Any coolant or water that drips inside our cabinet must end up in one place. Please design the body of the drip tray, 300 a year. Separate plates, 1,124 wide, close its two ends, at x = −1,038.5 and x = 955.

x and y run from the centre of the cabinet, z from the tops of three flat supports, each 230 wide, at x = −680, 0 and 680. The tray slides in from the left between two steel edges at y = ±565. Above it, two sills shed their drips from edges at y = ±545, and their undersides are at z = 25.

A drain socket with a 24.8 spigot goes in at x = −960, y = 450. The liquid is water or 25% propylene glycol, which may lie there for weeks. The tray carries no other load.

Liquid may stand in it for weeks, so the tray is 2 mm stainless 304, passivated after welding.

It is a trough 1,993.5 long and 1,120 wide. That leaves 5 on each side to slide in, or 3 at the wider end plates, and puts its edges 15 outside the sills' drip edges, so what runs off a sill falls inside. At 23 high it passes 2 under the sills. Filled to the rim it would hold 1.99 × 1.116 × 0.021 m, about 47 litres.

Only the two long sides are folded up. The ends stay open for the separate plates, so the body needs two plain bends and has no folded corners to seal. The blank is laser cut with a single 25 hole for the drain's spigot, folded with an inside radius of one thickness, and TIG welded to its ends.

The model, in CadQuery:

```python
"""Tray."""

import cadquery as cq

WIDTH = 2120
DEPTH = 1400
PANEL_T = 1.5
TRAY_T = 2
STANDOFF = 20
REBATE = PANEL_T + STANDOFF
SKID_IN = 70
SKID_FLANGE = 65
HALF_W = WIDTH / 2
INNER_X = HALF_W - REBATE
TRAY_X = (-INNER_X, 955)
TRAY = (TRAY_X[1] - TRAY_X[0], DEPTH - 2 * (SKID_IN + SKID_FLANGE) - 10, 23)
TRAY_DRAIN = (-960, 450)
BOSS_HOLE = 25


def make_trough(size, t):
    l, w, deep = size
    return (
        cq.Workplane("YZ")
        .workplane(offset=-l / 2)
        .moveTo(-w / 2, deep)
        .lineTo(-w / 2, 2 * t)
        .tangentArcPoint((-w / 2 + 2 * t, 0), relative=False)
        .lineTo(w / 2 - 2 * t, 0)
        .tangentArcPoint((w / 2, 2 * t), relative=False)
        .lineTo(w / 2, deep)
        .lineTo(w / 2 - t, deep)
        .lineTo(w / 2 - t, 2 * t)
        .tangentArcPoint((w / 2 - 2 * t, t), relative=False)
        .lineTo(-w / 2 + 2 * t, t)
        .tangentArcPoint((-w / 2 + t, 2 * t), relative=False)
        .lineTo(-w / 2 + t, deep)
        .close()
        .extrude(l)
    )


drain = (
    cq.Workplane("XY", origin=(*TRAY_DRAIN, -8))
    .circle(BOSS_HOLE / 2)
    .extrude(16)
)

result = make_trough(TRAY, TRAY_T).translate((sum(TRAY_X) / 2, 0, 0)).cut(drain)
```
